When a push switch closes, a 5 mm metal snap dome comes down on this part. Heights are from the board's top, positions from the dome's centre. The dome is carried at 1.85 mm by a separate ring contact, 3.5 mm inside, and the middle of its underside rests at 2.03 mm; it should travel about 0.25 mm, which takes it past flat. The plastic floor that holds both contacts is at 1.7 mm. The ring is open towards +x, from y = -0.2 to 1.3, and its own lead runs out below y = -0.2. This part ends soldered in a 1.0 mm hole at (7, 2.5), in a 1.6 mm board; the wall's outer face is near x = 5.8. It takes up to 8 N from the dome, and 0.25 mA. We need 100,000 a year.

Nothing here has to spring, so brass C260, 0.2 mm thick and silver plated, is enough. It is stamped in a progressive die.

A 2 mm disc lies flush with the floor, 0.75 mm clear of the ring all round. On it stands a single pip, 0.08 mm high with a 0.3 mm top. That puts the contact point at 1.78 mm: the dome travels 0.25 mm and ends 0.07 mm past flat. If the full 8 N came through the pip, its top would see 8 / 0.071 = 113 MPa.

The lead is 0.7 mm wide and leaves through the ring's opening at y = 0.55, with 0.4 mm on either side. Inside the wall it turns sideways to reach the terminal's line. The terminal is 1.6 mm wide where it leaves the wall, bends down at x = 7, and tapers above the board to a 0.8 mm pin.

The model, in CadQuery:

```python
"""Centre contact."""

import cadquery as cq

BOARD = 20
WELL_FLOOR = 1.7
TERMINAL_PITCH = 2.5
SWITCH_X = 7  # the switch terminals
TERMINAL_W, PIN_W, PIN_SHOULDER, PIN_TAPER, PIN_END = 1.6, 0.8, 0.6, 0.4, -3.9
BEND_R = 0.3
WALL_X = 5.5  # where the lead ends and the terminal begins, inside the wall
CONTACT_T, LEAD_W, LEAD_GAP, CENTRE_D = 0.2, 0.7, 0.4, 2
PIP_D, CENTRE_PIP_H = 0.3, 0.08


def terminal(x, top, thickness):
    """A terminal that leaves the base's wall at the height top, and bends down to a solder pin at x."""
    outer_r = BEND_R + thickness
    inner_x, outer_x = x - thickness / 2, x + thickness / 2
    leg = (
        cq.Workplane("XZ")
        .moveTo(WALL_X, top)
        .lineTo(outer_x - outer_r, top)
        .tangentArcPoint((outer_r, -outer_r), relative=True)
        .lineTo(outer_x, PIN_END)
        .lineTo(inner_x, PIN_END)
        .lineTo(inner_x, top - outer_r)
        .tangentArcPoint((-BEND_R, BEND_R), relative=True)
        .lineTo(WALL_X, top - thickness)
        .close()
        .extrude(TERMINAL_W / 2, both=True)
    )
    notch = (
        cq.Workplane("YZ")
        .polyline([(TERMINAL_W / 2, PIN_SHOULDER), (PIN_W / 2, PIN_SHOULDER - PIN_TAPER),
                   (PIN_W / 2, PIN_END), (TERMINAL_W / 2, PIN_END)])
        .close()
        .extrude(BOARD, both=True)
    )
    return leg.cut(notch).cut(notch.mirror("XZ"))


def make_contact():
    lead_y = (LEAD_GAP + LEAD_W) / 2
    bottom = WELL_FLOOR - CONTACT_T
    contact = cq.Workplane("XY", origin=(0, 0, bottom)).circle(CENTRE_D / 2).extrude(CONTACT_T)
    # the lead runs out beside the ring's own, and turns sideways inside the wall
    lead = cq.Workplane("XY", origin=(0, lead_y, bottom)).box(
        WALL_X, LEAD_W, CONTACT_T, centered=(False, True, False))
    branch = cq.Workplane("XY", origin=(WALL_X - LEAD_W, lead_y, bottom)).box(
        LEAD_W, TERMINAL_PITCH + TERMINAL_W / 2 - lead_y, CONTACT_T, centered=False)
    leg = terminal(SWITCH_X, WELL_FLOOR, CONTACT_T).translate((0, TERMINAL_PITCH, 0))
    contact = contact.union(lead).union(branch).union(leg)

    # the pip has 45 degree walls, and is hollow below
    pip = cq.Workplane(obj=cq.Solid.makeCone(PIP_D / 2 + CENTRE_PIP_H, PIP_D / 2, CENTRE_PIP_H))
    return contact.union(pip.translate((0, 0, WELL_FLOOR))).cut(pip.translate((0, 0, bottom)))


centre_contact = make_contact()

result = centre_contact
```
